While steering a stone lifter, the operator parks the crane's pendant control in a holder on the handlebar and works it there. The pendant is 54 × 40 mm in section and weighs 1 kg, its buttons lie in a strip 36 mm wide on the front, and it slides in from the upper end; with the handle at work the holder slopes down from that end by 15 to 65 degrees. It is carried by an aluminium clamp ring 10 mm thick, with a flat land 18 mm from the bar's axis that runs from 11 to 28 mm toward the upper end; above the axis the ring's round back, 42 mm across, stands 3 mm higher than the land. Along the bar 70 mm are free to each side of the ring, and 300 holders are needed a year for outdoor use.

Gravity holds the pendant at every working slope, so the holder needs only a channel, front lips and a foot. I fold it from 3 mm aluminium 5052-H32, which bends without cracking, resists weather and welds to the ring.

Inside it is 60 mm wide and 46 mm deep, 3 mm of play at each side of the pendant. The two 11 mm lips leave a 44 mm gap, 5 mm narrower than the pendant on each side when it is centred. But nothing centres the pendant: when it lies against a cheek, a 13 mm lip there would cover 1 mm of the button strip and could hold a crane button down. The 11 mm lips leave the strip 1 mm clear at worst, and the lip at the other cheek then still reaches 2 mm over the pendant. The cheeks are 80 mm long, and one of them runs on into a tab, bent across the lower end, on which the pendant stands 86 mm from the mouth.

The web covers only the upper 27 mm, and 13 mm of it lies on the ring's land for the weld. Below that the back is open and the other cheek is cut off at a slant. The lips are folded first and the cheeks last, then the piece is powder coated with its ring.

CAD program (FreeCAD, mm):

```python
"""Cradle. Lipped channel that the crane's pendant slides into: x runs down from the mouth, y from the cheek with the tab, z from the back of the web.
The bar's axis lies at x = 42, z = -18, and the ring under y = 6 to 16."""

import math

import FreeCAD as App
import Part
from FreeCAD import Vector

CRADLE_L, CRADLE_W, CRADLE_H, CRADLE_T, CRADLE_WEB, CRADLE_LIP, CRADLE_END = 80, 66, 52, 3, 27, 11, 16

t, length, width, high = CRADLE_T, CRADLE_L, CRADLE_W, CRADLE_H


def rounded_box(size_y, size_z, radius, origin):
    """Box over the full length, its edges along x rounded."""
    box = Part.makeBox(length, size_y, size_z, origin)
    return box.makeFillet(radius, [e for e in box.Edges if e.BoundBox.XLength > length / 2])


bore = rounded_box(width - 2 * t, high - 2 * t, t, Vector(0, t, t))
# clears the buttons even when the pendant lies against a cheek
mouth = Part.makeBox(length, width - 2 * CRADLE_LIP, 2 * t, Vector(0, CRADLE_LIP, high - 2 * t))
web_cut = Part.makeBox(length, width, 3 * t, Vector(CRADLE_WEB, 0, 0))
cheek_cut = Part.Face(
    Part.makePolygon(
        [
            Vector(CRADLE_WEB, width, 3 * t),
            Vector(length, width, 3 * t),
            Vector(length, width, high - CRADLE_END),
            Vector(CRADLE_WEB, width, 3 * t),
        ]
    )
).extrude(Vector(0, -t, 0))

# the tab that the pendant stands on
z = 3 * t
bend = Vector(length + t, 2 * t, z)
diagonal = Vector(math.sqrt(0.5), -math.sqrt(0.5), 0)
outer = Part.Arc(Vector(length + t, 0, z), bend + diagonal * (2 * t), Vector(length + 3 * t, 2 * t, z))
inner = Part.Arc(Vector(length + 2 * t, 2 * t, z), bend + diagonal * t, Vector(length + t, t, z))
end = Part.makePolygon(
    [
        Vector(length + 3 * t, 2 * t, z),
        Vector(length + 3 * t, width / 2, z),
        Vector(length + 2 * t, width / 2, z),
        Vector(length + 2 * t, 2 * t, z),
    ]
)
root = Part.makePolygon(
    [
        Vector(length + t, t, z),
        Vector(length - t, t, z),
        Vector(length - t, 0, z),
        Vector(length + t, 0, z),
    ]
)
profile = Part.Wire([outer.toShape()] + end.Edges + [inner.toShape()] + root.Edges)
tab = Part.Face(profile).extrude(Vector(0, 0, high - 6 * t))

cradle = rounded_box(width, high, 2 * t, Vector(0, 0, 0))
for cutter in (bore, mouth, web_cut, cheek_cut):
    cradle = cradle.cut(cutter)
cradle = cradle.fuse(tab).removeSplitter()

result = cradle
Part.show(result)
```
